A round pressure gauge sits in a 41 mm hole in a 1.5 mm steel panel, its bezel in front, and has to be held from behind. Measured back from the panel's rear face on the gauge's axis, its 40 mm case ends at 21.9 mm, a port hexagon 14 mm across flats runs on to 31.9 mm, and two M4 studs, 13 mm above and below the axis, end at 33.9 mm. Design the piece that pulls the gauge against the panel when self-locking nuts, 5 mm high, load each stud with 100 N. It works indoors and dry, and 2,000 are made a year.

The pull has to go from the studs round the gauge to the panel, so the clamp is a U: a web on the studs and two legs that bear on the panel just outside the hole. It is 1.5 mm DC01 steel, laser cut, folded twice and zinc plated.

The legs are 43 mm apart inside, 1.5 mm clear of the case on each side. The U is 24.5 mm deep, so the web stops 1.1 mm behind the gauge. The nuts therefore pull on the panel, and if they are forced the web meets the gauge's back and bends no further. A 17 mm hole passes the port's hexagon, 16.2 mm over its corners.

The web is weakest across that hole, where 23 mm of its 40 mm width remains: 100 N × 9.25 mm / 8.6 mm³ = 107 MPa, below the 140 MPa at which soft DC01 may yield.

The part in FreeCAD (millimetres):

```python
"""Gauge clamp. Its web's outer face lies on z = 0; the legs bear on the panel's rear face, at z = 24.5.
The self-locking nuts go just snug, 100 N each; the gauge's back, 1.1 away, stops the web if they are forced."""

import FreeCAD as App
import Part
from FreeCAD import Vector

T = 1.5
BEND_R = 1.5
M4_HOLE = 4.5
STUD_PITCH = 26
CLAMP_W, CLAMP_SPAN, CLAMP_H, CLAMP_HOLE = 40, 46, 24.5, 17


def rounded_block(length, width, height, z, radius):
    """Block with its base at z, the two base edges along x rounded."""
    block = Part.makeBox(length, width, height, Vector(-length / 2, -width / 2, z))
    edges = [
        e for e in block.Edges
        if abs(e.CenterOfMass.z - z) < 1e-6 and abs(e.CenterOfMass.y) > 1e-6
    ]
    return block.makeFillet(radius, edges)


def channel(length, width, height, radius=BEND_R):
    """Sheet bent to a U that stands on the XY plane and runs along x."""
    outer = rounded_block(length, width, height, 0, radius + T)
    inner = rounded_block(length, width - 2 * T, height - T, T, radius)
    return outer.cut(inner)


holes = [Part.makeCylinder(CLAMP_HOLE / 2, 3 * T, Vector(0, 0, -T))]
for y in (-STUD_PITCH / 2, STUD_PITCH / 2):
    holes.append(Part.makeCylinder(M4_HOLE / 2, 3 * T, Vector(0, y, -T)))

clamp = channel(CLAMP_W, CLAMP_SPAN, CLAMP_H).cut(holes)

result = clamp
Part.show(result)
```
